- Connects one AA cell to a soldered 24 AWG lead. One copy meets a plus pole; the other carries a soldered coil spring, 5.5 mm outside and 4.5 mm inside, for a minus pole.
- Datum: the cell's axis at the bay's end wall.
- The bay's roof is 7.3 mm above the axis and 1.6 mm thick. A slot 3.6 mm wide leads through it along the wall. The bay is 15 mm high.
- Plastic posts beside the wall, which reach 10 mm down from the roof with their lips, leave 11.5 mm between them, narrowing to 11.3 mm at the roof. Lips on them, 9.2 mm apart, start 0.52 mm from the wall and end at 1.55 mm.
- A reversed cell's flat end rests on the lips and must not make contact.
- It is pushed in from below and must stay there under 8 N along the cell.
- Current up to 2 A, indoor air.
- 200,000 a year.

At 200,000 a year a flat blank from a progressive die is the cheapest contact. It is 0.3 mm mild steel, nickel plated against corrosion and for soldering. It needs no spring of its own, because the coil presses.

The plate is 11 mm wide and 14.6 mm high and slides up behind the lips. A barb on each edge adds 0.33 mm, making 11.66 mm where the posts leave about 11.4 mm. That is a bite of 0.13 mm a side, and still 0.08 mm with 0.05 mm of tolerance on the blank and as much on the moulding. Barbs of 0.23 mm would bite only 0.03 mm a side, which those tolerances can take away, and a plate might then drop out before its lead is soldered. The barb's ramp leads and its square shoulder trails.

An embossed button, 0.7 mm high, serves both copies. It touches the plus pole, and its 4.4 mm foot centres the 4.5 mm spring. With the plate against the wall its top is 1.0 mm out, behind the lips' 1.55 mm, so a reversed cell can't reach it.

A 3 mm tag passes the roof. Its 1.5 mm eye sits 2.6 mm above the plate, clear of the plastic for soldering.

The model, in CadQuery:

```python
"""End contact. y points up and z from the wall toward the cell.

The origin is on the plate's back, in the middle of its lower edge, 7.3 mm under the cell's axis.
CELL_Z and BAY_ROOF are heights above the ground that the product stands on; only their difference counts here.
"""

import cadquery as cq

CELL_Z = 27.5
BAY_ROOF = 34.8
CONTACT_T = 0.3
CONTACT_W = 11
CONTACT_H = 14.6
BUTTON_D = 3
BUTTON_H = 0.7
TAG_W, TAG_L, TAG_EYE, EYE_D, CONTACT_BARB = 3, 4.5, 2.6, 1.5, 0.33

half = CONTACT_W / 2
# barbs that bite into the posts
barb = [(half + x, CONTACT_H - y) for x, y in ((0, 5), (CONTACT_BARB, 5), (CONTACT_BARB, 4), (0, 2))]

r = BUTTON_D / 2
button = (
    cq.Workplane("XZ")
    .polyline([(0, 0), (r + BUTTON_H, 0), (r, BUTTON_H), (0, BUTTON_H)])
    .close()
    .revolve(360, (0, 0, 0), (0, 1, 0))
    .translate((0, CONTACT_H - (BAY_ROOF - CELL_Z), 0))
)

result = (
    cq.Workplane("XY")
    .moveTo(0, CONTACT_H / 2)
    .rect(CONTACT_W, CONTACT_H)
    .extrude(CONTACT_T)
    .edges("|Z")
    .fillet(0.5)
    .polyline(barb + [(-x, y) for x, y in reversed(barb)])
    .close()
    .extrude(CONTACT_T)
    .moveTo(0, CONTACT_H + TAG_L / 2)
    .rect(TAG_W, TAG_L)
    .extrude(CONTACT_T)
    .moveTo(0, CONTACT_H + TAG_EYE)
    .circle(EYE_D / 2)
    .cutThruAll()
    .union(button.translate((0, 0, CONTACT_T)))
    .cut(button)
)
```
